Design the outer skin of a furnace door, 574 mm high, that continues a body 625 mm wide whose front lies 65 mm before the case and has 22 mm chamfered corners; separate caps close top and bottom. The door turns on an upright axis 297 mm right of centre and 40 mm before the case. From the door's lower edge and centre line, an insulating collar of 280 x 112 mm comes through the front at 230 mm height, and a handle takes M4 screws 265 mm to the left at 204 and 428 mm. The left side carries, each on two M4 screws, a switch striker (12 and 26 mm high, 14.5 mm before the case), a latch keeper (409 and 447 mm, 14 mm) and the catch of a 750 N toggle latch (279 and 293 mm, 26.5 mm), which must adjust toward the case to set the seal, and whose screws find their threads in a loose plate behind the sheet; the lining later hides the inside. Sixty a year.

Front, chamfers and sides come from one blank of 1.5 mm DC01, laser-cut and folded four times by 45 degrees. Sixty doors don't pay for a press tool, and the folds stiffen the long edges. The caps are left to other pieces, so no corner has to be closed here.

The sides stop 5 mm before the case. On the hinge side the rear edge then turns on a radius of 38.3 mm about an axis 40 mm from the case, and clears it by 1.7 mm. With a 3 mm gap the radius would be 40.1 mm and the edge would touch.

The collar's window is 281 x 113 mm, 0.5 mm larger on each side. Keeper and striker get 5.4 mm holes for pressed-in nuts, because no spanner reaches them behind the lining. The catch has slots with 3 mm of travel. If its screws slipped to the slots' ends, the sheet would bear 750 / (2 x 4 x 1.5) = 63 MPa. Paint follows the welding.

CAD program (CadQuery, mm):

```python
"""Door skin."""

import math
import cadquery as cq

WIDTH = 625
FRONT = 65
CHAMFER = 22
HALF = WIDTH / 2
T = 1.5
SETTING = 3  # travel in the slots by which the catch is set
CLEAR = {3: 3.4, 4: 4.5, 5: 5.5, 6: 6.6, 8: 9}  # ISO 273 medium
CLINCH = {4: (5.4, 7.9, 2), 6: (8.7, 11, 4)}  # shank, body, height
DOOR_Z0, DOOR_Z1, DOOR_BACK = 362, 936, -5
DOOR_H = DOOR_Z1 - DOOR_Z0
SLOT_Z = 592
COLLAR_W = 280
COLLAR_H = 112
HANDLE_AT = (-265, 678)
HANDLE_L = 232
HANDLE_T = 8
TOGGLE_Z, HOOK_Y = 648, -17
FLIP_Z = 790
KEEPER_Y = -14
FLIP_PITCH = 38
SWITCH_Z = 381
STRIKER_Y = -14.5
STRIKER_PITCH = 14
CATCH_HX = 9.5  # screw holes behind the bearing line
CATCH_PITCH = 14  # between the two screw holes


def nose(back, inset=0):
    """The corners of the chamfered front, from the left side round to the right."""
    x, y, c = HALF - inset, inset - FRONT, CHAMFER - inset * (2 - math.sqrt(2))
    return [(-x, back), (-x, y + c), (c - x, y), (x - c, y), (x, y + c), (x, back)]


def nose_block(inset, r):
    """A solid block within the chamfered front, its bends rounded to r."""
    block = cq.Workplane("XY").polyline(nose(DOOR_BACK, inset)).close().extrude(DOOR_H)
    return block.edges("|Z and (not >Y)").fillet(r)


def pair(middle, pitch):
    return (middle - pitch / 2, middle + pitch / 2)


KEEPER_SCREWS = [(KEEPER_Y, z) for z in pair(FLIP_Z, FLIP_PITCH)]
CATCH_SCREWS = [(HOOK_Y - CATCH_HX, z) for z in pair(TOGGLE_Z, CATCH_PITCH)]
STRIKER_SCREWS = [(STRIKER_Y, z) for z in pair(SWITCH_Z, STRIKER_PITCH)]
HANDLE_SCREWS = [(HANDLE_AT[0], z) for z in pair(HANDLE_AT[1], HANDLE_L - HANDLE_T)]

front = cq.Workplane("XZ", origin=(0, -FRONT, -DOOR_Z0))
side = cq.Workplane("YZ", origin=(-HALF, 0, -DOOR_Z0))

collar_opening = (
    cq.Workplane("XY")
    .box(COLLAR_W + 1, T, COLLAR_H + 1, centered=(True, False, True))
    .edges("|Y")
    .fillet(5)
    .translate((0, -FRONT, SLOT_Z - DOOR_Z0))
)

skin = nose_block(0, 2 * T).cut(nose_block(T, T)).cut(collar_opening)
skin = skin.cut(front.pushPoints(HANDLE_SCREWS).circle(CLEAR[4] / 2).extrude(-T))
skin = skin.cut(side.pushPoints(KEEPER_SCREWS + STRIKER_SCREWS).circle(CLINCH[4][0] / 2).extrude(T))
skin = skin.cut(
    side.pushPoints(CATCH_SCREWS).slot2D(SETTING + CLEAR[4], CLEAR[4]).extrude(T)
)  # to set the latch's pull on the seal

result = skin
```
